Two of these parts, 30 mm apart, are the legs of a 3.5 kg drone that lands at 1 m/s, and a ring-shaped camera yoke rolls between them; 600 a year. In (x, z) from the floor's centre line, in mm, they hold skid grommets for 8 mm holes at (±146.5, 7), M3 block threads at (±65.5, 200.5) and a logger's M3 screws at (20, 169) and (75.5, 173); 3 mm rails pass at x = ±43 to ±59 above z = 200.5, and a deck, underside z = 190, x = ±33 to ±42, takes landing loads after 1 mm of travel. A 32 × 16.5 mm servo has its shaft at (0, 182.2), 8.5 from one case end, and screws on 38.8 × 8; M3 roller axles stand 32° either side of the crown, 71.95 and 94.05 from the roll axis at (0, 83), inside which the camera swings.

One flat part can be leg, roller frame and servo mount, which keeps all these positions in one routing job. It is 2 mm phenolic laminate, and the same shape serves front and rear.

The arch's crown is cut about 80 mm from the roll axis. Two lugs reach in for the inner axles, and the rest stays open for the camera. The inner axles have round 3.1 mm holes. The outer ones have slots with 0.5 mm of travel each way, so that the rollers can be set to the yoke without play.

At the top, ears hold the blocks' screws and are notched from z = 200.4 to 204 for the rails. Saddles at z = 189 lie 1 mm under the deck, so landing loads go into the deck through edges that bear on 9 mm each, and spare the rails.

The servo drops into a 32.4 × 16.9 mm window. Further windows lighten the legs and leave slim bars down to the skids. Extra holes take spacers that join the two plates.

The model, in FreeCAD:

```python
"""Leg plate, drawn flat: y is the height above the floor, the brief's z, and the thickness runs along the program's z."""

import math
import FreeCAD as App
import Part
from FreeCAD import Vector

M3_CLEAR = 3.2
M25_CLEAR = 2.7
INSIDE_R = 1.2  # least inside corner of a routed plate
TUBE = 10
TUBE_Z = 246  # middle of the tubes above the floor
TUBE_LOW = TUBE_Z - TUBE / 2
PLATE_T = 2
BAR_T = 4
BAR_PAD = 5
POST_L = 25
RISER_L = 15
BAR_Z = TUBE_LOW - BAR_PAD - BAR_T
DECK_TOP = BAR_Z - RISER_L - POST_L
DAMPER_H = 8.5
SADDLE_GAP = 1
RAIL_Z = DECK_TOP + DAMPER_H
RAIL_T = 3
RAIL_PLAY = (0.1, 0.5)
BLOCK_STEP = 60
SKID_X = 146.5
SKID_Z = 7
FOOT_R = 5.6
FOOT_HOLE = 8
FOOT_LEAN = 19
LEG_SPACERS = [(103.3, 124.4), (140, 29)]
EAR_BOLT, EAR_INNER, EAR_TOP, SADDLE_Z, HUMP = (65.5, RAIL_Z), 45, 206.5, DECK_TOP - PLATE_T - SADDLE_GAP, (31, 195)
LEG_SPARE_HOLES, LEG_EYE, LEG_EYE_D = [(75.5, 173), (20, 169)], (65, 179.5), 5.5
ARCH_R = 80
ROLL_Z = 83
YOKE_IN = 76
YOKE_OUT = 90
ROLLER_ANGLE, ROLLER_PLAY, ROLLER_SET = 32, 0.05, 0.5  # slots set the outer rollers to the yoke
BEARING_D = 8
ROLLER_R = (YOKE_IN - BEARING_D / 2 - ROLLER_PLAY, YOKE_OUT + BEARING_D / 2 + ROLLER_PLAY)
SLEEVE_BORE = 3.1
MODULE = 0.8
SECTOR_TEETH = 212
ROLL_TEETH = 36
ROLL_SERVO_Z = ROLL_Z + MODULE * (SECTOR_TEETH + ROLL_TEETH) / 2
SERVO_L = 32
SERVO_W = 16.5
SERVO_AXIS = 8.5
SERVO_HOLES = (38.8, 8)
SERVO_MID = SERVO_AXIS - SERVO_L / 2


def polar(r, degrees, about=(0, 0)):
    return about[0] + r * math.cos(math.radians(degrees)), about[1] + r * math.sin(math.radians(degrees))


def outline(corners):
    """A face through corners (x, y, radius), each rounded by its own radius."""
    points, arcs, edges = [Vector(c[0], c[1], 0) for c in corners], [], []
    for k, (p, corner) in enumerate(zip(points, corners)):
        a, b = (points[k - 1] - p).normalize(), (points[(k + 1) % len(points)] - p).normalize()
        half, r = math.acos(a.dot(b)) / 2, corner[2]
        arcs.append((p + a * (r / math.tan(half)), p + (a + b).normalize() * (r / math.sin(half) - r), p + b * (r / math.tan(half))))
    for (start, middle, end), following in zip(arcs, arcs[1:] + arcs[:1]):
        edges.append(Part.Arc(start, middle, end).toShape())
        if (following[0] - end).Length > 1e-6:
            edges.append(Part.makeLine(end, following[0]))
    return Part.Face(Part.Wire(edges))


def mirrored(half):
    """The corners of a symmetric outline from those of its right half."""
    return half + [(-x, y, r) for x, y, r in reversed(half) if x]


def quad(x, y):
    return [(i * x, j * y) for j in (-1, 1) for i in (-1, 1)]


def holes(points, diameter):
    return [Part.makeCylinder(diameter / 2, PLATE_T, Vector(x, y, 0)) for x, y in points]


def slot(length, width, angle, centre):
    """A slot face, its length taken between the centres of its ends."""
    x, r = length / 2, width / 2
    face = Part.Face(Part.Wire([
        Part.makeLine(Vector(-x, -r, 0), Vector(x, -r, 0)),
        Part.Arc(Vector(x, -r, 0), Vector(x + r, 0, 0), Vector(x, r, 0)).toShape(),
        Part.makeLine(Vector(x, r, 0), Vector(-x, r, 0)),
        Part.Arc(Vector(-x, r, 0), Vector(-x - r, 0, 0), Vector(-x, -r, 0)).toShape(),
    ]))
    face.Placement = App.Placement(Vector(*centre, 0), App.Rotation(Vector(0, 0, 1), angle))
    return face


ROLLERS = [polar(r, 90 + s * ROLLER_ANGLE, (0, ROLL_Z)) for r in ROLLER_R for s in (-1, 1)]
SERVO_EAR_HOLES = [(SERVO_MID + x, y) for x, y in quad(SERVO_HOLES[0] / 2, SERVO_HOLES[1] / 2)]
ROLL_EARS = [(x, ROLL_SERVO_Z + z) for x, z in SERVO_EAR_HOLES]
both_sides = lambda points: [(s * x, z) for x, z in points for s in (-1, 1)]

foot = lambda side: (*polar(FOOT_R * math.sqrt(2), FOOT_LEAN - 90 + 45 * side, (SKID_X, SKID_Z)), FOOT_R - 0.1)
lug = lambda r, side, corner: (*polar(4.5 * side, -ROLLER_ANGLE, polar(r, 90 - ROLLER_ANGLE, (0, ROLL_Z))), corner)
notch = (RAIL_Z - RAIL_PLAY[0], RAIL_Z + RAIL_T + RAIL_PLAY[1])
half = [(*HUMP, 3), (HUMP[0], SADDLE_Z, 1.5), (EAR_INNER, SADDLE_Z, 2),
        (EAR_INNER, notch[0], 0.5), (BLOCK_STEP + 0.5, notch[0], INSIDE_R), (BLOCK_STEP + 0.5, notch[1], INSIDE_R), (EAR_INNER, notch[1], 0.5),
        (EAR_INNER, EAR_TOP, 2), (69, EAR_TOP, 8), (123, 111, 700), foot(1), foot(-1), (102, 97, 200), (59, 144, 30),
        lug(ARCH_R, 1, 2), lug(ROLLER_R[0] - 4.5, 1, 4.4), lug(ROLLER_R[0] - 4.5, -1, 4.4), lug(ARCH_R, -1, 2), (0, ROLL_Z + ARCH_R + 9, ARCH_R - 8)]
windows = [[(82, 167, 2), (70.5, 148, 6), (87, 124.5, 7), (99.5, 134, 7)],
           [(99.5, 110.5, 4.5), (110, 115, 4.5), (137, 40, 1.2)],
           [(35, 183.5, 4), (57.5, 183.5, 2), (57.5, 173.5, 7), (66, 170, 1.5), (57.5, 161.5, 2), (54, 167.6, 4), (45.5, 167.6, 4), (43, 161, 2), (33, 165, 5)]]

up = Vector(0, 0, PLATE_T)
cuts = []
for window in windows:
    for side in (-1, 1):
        cuts.append(outline([(side * x, z, r) for x, z, r in window]).extrude(up))
servo_x, servo_z = (SERVO_L + 0.4) / 2, (SERVO_W + 0.4) / 2
cuts.append(outline([(SERVO_MID + i * servo_x, ROLL_SERVO_Z + j * servo_z, INSIDE_R)
                     for i, j in ((-1, -1), (1, -1), (1, 1), (-1, 1))]).extrude(up))
cuts += holes(ROLL_EARS, M25_CLEAR)
cuts += holes(both_sides([*LEG_SPACERS, EAR_BOLT, *LEG_SPARE_HOLES]), M3_CLEAR)
cuts += holes(both_sides([LEG_EYE]), LEG_EYE_D)
cuts += holes(ROLLERS[:2], SLEEVE_BORE)
for roller, side in zip(ROLLERS[2:], (-1, 1)):
    cuts.append(slot(2 * ROLLER_SET, SLEEVE_BORE, 90 + side * ROLLER_ANGLE, roller).extrude(up))
cuts += holes(both_sides([(SKID_X, SKID_Z)]), FOOT_HOLE)

leg = outline(mirrored(half)).extrude(up).cut(cuts)

result = leg
Part.show(result)
```
